- Part of the adjustable holder for a solder wire needle beside a hot iron.
- It joins two steel rods of 4 mm diameter that cross at right angles, with axes 6 mm apart. One runs parallel to the iron. The other carries the needle's arm.
- Each rod must turn and slide when released, and be locked without disturbing the other. A key reaches the clamp only along the line that joins the two rods.
- Worst load: wire of 0.8 mm that is blocked at the needle pushes back with about 15 N before it yields, 20 mm from the crossing rod. That makes 0.3 N m about this rod, and 0.1 N m about the other.
- Surroundings: 40 mm from a tip at 450 °C, and about 3 mm clear of the iron's hot barrel; flux fumes.
- Quantity: 150 a year.

Each rod gets its own screw, so one setting survives while the other is changed. The clamp is a bar of 20 x 8 x 8 mm with two crossed 4.1 mm holes, 6 mm apart, and an M3 thread from each end that meets its rod square on.

The 6 mm spacing leaves 1.9 mm between the holes, about the same as the 1.95 mm beside them. Each end stands 7 mm from its rod's axis, which gives the screw 5 mm of thread, ten turns.

An M3 tightened to 0.5 N m presses with about 800 N. With friction of 0.15 on both sides of a 4 mm rod that holds 0.15 x 800 x 2 x 2 = 480 N mm, against the 300 needed.

6061 is quickly milled, and anodising resists the flux. So close to the barrel the clamp gets hot; how well its threads then hold is to be tested.

The model, in CadQuery:

```python
"""Swivel clamp."""

import cadquery as cq

LINK_W = 8
SWIVEL_SPAN = 6
LINK_END = 7

span = SWIVEL_SPAN
half = LINK_W / 2

clamp = (
    cq.Workplane("XY")
    .box(span + 2 * LINK_END, LINK_W, LINK_W)
    .edges("|Z")
    .fillet(1)
    .translate((span / 2, 0, 0))
)

first = cq.Workplane("XY").circle(4.1 / 2).extrude(half, both=True)
second = cq.Workplane("XZ").center(span, 0).circle(4.1 / 2).extrude(half, both=True)
clamp = clamp.cut(first).cut(second)

# Holes from the ends into the cross holes
for x in (-LINK_END, span):
    clamp = clamp.cut(cq.Workplane("YZ", origin=(x, 0, 0)).circle(3 / 2).extrude(LINK_END))

result = clamp
```
